An air cylinder balances a lifting arm by pulling on the arm's tail. We need the pin that joins the cylinder's rod eye to the tail.

- The tail is two 12 mm plates with their inner faces 80 mm apart, each with a 30 mm hole.
- The rod eye sits midway between them. Its inner ring is 37 mm wide with a 30 mm bore, and its own spherical bearing takes all the swing.
- Pull: up to 9.2 kN, always toward the cylinder.
- The pin must not creep out or turn in the plates, and it must come out from one side for a cylinder change.
- Indoor air, no lubrication. 60 a year.

The pin is a beam between two plates and not a bearing, since the eye's own ball does the moving. So C45, turned and zinc plated, is enough without hardening.

Each plate takes 4.6 kN. From a plate's middle to the middle of half the eye is 36.75 mm, which gives 169 N·m; on a 30 mm section that is 64 MPa. The shank is 29.96 mm, a sliding fit in the 30 mm holes.

A 44 mm head, 5 mm thick, stops against one plate. The shank is 102.5 mm long, 1.5 mm short of the outer face of the other plate. An M8 thread in that end takes a screwed cap. Because the pin ends short, the screw draws head and cap against the plates and holds the pin still. The arm hangs on this pin, even at the bottom of its travel, so for a cylinder change first prop the arm and let the air out of the cylinder. Then take the cap off and the pin pulls out by its head.

The part in FreeCAD (millimetres):

```python
"""Tail pin."""

import FreeCAD as App
import Part
from FreeCAD import Vector

PITCH = {4: 0.7, 5: 0.8, 6: 1, 8: 1.25, 10: 1.5, 12: 1.75, 16: 2}
CORE = {4: 3.3, 5: 4.2, 6: 5, 8: 6.8, 10: 8.5, 12: 10.2, 16: 14}
PLAY = 0.04
TUBE = 80
CAP_TAP = 18
TAIL_T = 12
TAIL_HEAD = (44, 5)
LIFT_EYE_BORE = 30


def half_section(*corners):
    """What a turned piece is revolved from: corners are (diameter, z) or (diameter, z, chamfer)."""
    ends = [Vector(c[0] / 2, 0, c[1]) for c in corners]
    points = []
    for i, c in enumerate(corners):
        p = ends[i]
        if len(c) == 3:
            before, after = ends[i - 1], ends[(i + 1) % len(ends)]
            points.append(p + (before - p).normalize() * c[2])
            points.append(p + (after - p).normalize() * c[2])
        else:
            points.append(p)
    return Part.Face(Part.makePolygon(points + points[:1]))


def sink(shape, point, way, d, depth):
    """A flat-bottomed hole from point along way."""
    return shape.cut(Part.makeCylinder(d / 2, depth, point, way))


def tapped(shape, point, way, size, depth):
    """A blind thread, with its core hole three pitches deeper and the drill's point."""
    core, end = CORE[size], depth + 3 * PITCH[size]
    shape = sink(shape, point, way, size, depth)
    shape = sink(shape, point, way, core, end)
    return shape.cut(Part.makeCone(core / 2, 0, 0.3 * core, point + way * end, way))


NZ = Vector(0, 0, -1)
TAIL_GRIP = TUBE + 2 * TAIL_T - 1.5

(head, high), d = TAIL_HEAD, LIFT_EYE_BORE - PLAY
section = half_section((0, -high), (head, -high, 1), (head, 0), (d, 0), (d, TAIL_GRIP, 1), (0, TAIL_GRIP))
pin = section.revolve(Vector(0, 0, 0), Vector(0, 0, 1), 360)
pin = tapped(pin, Vector(0, 0, TAIL_GRIP), NZ, 8, CAP_TAP)

result = pin.removeSplitter()
Part.show(result)
```
